Each piston of a small air cylinder unit needs a seal at both ends, and one design should serve all four places.

- Bore: 18, honed aluminium, with a 30° lead-in.
- Piston: 17.5 across, with a seat 13.4 across and 4 long for each seal. A 17.5 shoulder stands behind the seat, away from the pressure.
- In front, one end has a fixed land, 17.5 across, that the seal must be stretched over. The other end has a thin steel disc, 15.6 across, fitted afterwards.
- Pressure: 0.1 to 1 MPa from the front only; the back is open to atmosphere.
- Motion: 26.5 mm strokes at 63 mm/s on average, all shift long, greased once and then fed dry air. Friction at 0.1 MPa must be low.
- Temperature: 5 to 50 °C.
- Quantity: 48,000 a year.

Low friction at 0.1 MPa speaks against a squeezed O-ring, so this is a lip seal: pressure itself pushes the lip onto the bore. The lip is about 0.8 thick and 18.6 across when free. Stretched onto its seat, the seal grows by about 0.25 across, which gives the lip 0.4 of interference on each side. The heel, 17.3 when free and about 17.55 on the piston, stays clear of the bore.

A separate inner sleeve does the holding. It is moulded at 13.1 and grips the 13.4 seat. A cleft 2.2 deep parts it from the lip, so beyond that small growth holding and sealing don't disturb each other. The sleeve reaches 0.4 past the lip. It alone touches the land or the disc, and air can always get into the cleft.

The seal is 3.7 long in a 4 mm seat, so it is never pinched endways. NBR stretches over the 17.5 land and suits the grease. It is compression moulded, with the mould parted at the lip's front edge, ahead of the sealing band. Wear in dry air remains to be tested.

The part in CadQuery (millimetres):

```python
"""Piston seal."""

import cadquery as cq

seal_w, seal_heel_d, seal_lip_d, seal_grip_d = 3.7, 17.3, 18.6, 13.1  # free sizes
sleeve_d, cleft_depth, cleft_w, lip_root_z, lip_t, lip_band, lip_back = 14.8, 2.2, 0.5, 1.2, 0.7, 0.25, 0.4  # of the seal


def piston_seal_outline():
    """The heel is at z = 0, and stands clear of the bore; only the thin lip, which opens toward the pressure, presses on it.
    The sleeve grips the piston and reaches past the lip, so that it alone meets the land or the steel disc in front."""
    heel, lip, grip, sleeve = seal_heel_d / 2, seal_lip_d / 2, seal_grip_d / 2, sleeve_d / 2
    floor, tip = seal_w - cleft_depth, seal_w - lip_back
    return [(grip, 0), (heel, 0), (heel, lip_root_z), (lip, tip - 2 * lip_band), (lip, tip - lip_band), (lip - lip_t, tip),
            (sleeve + cleft_w, floor), (sleeve, floor), (sleeve, seal_w), (grip, seal_w)]


outline = piston_seal_outline()

result = cq.Workplane("XZ").polyline(outline).close().revolve(360, (0, 0), (0, 1))
```
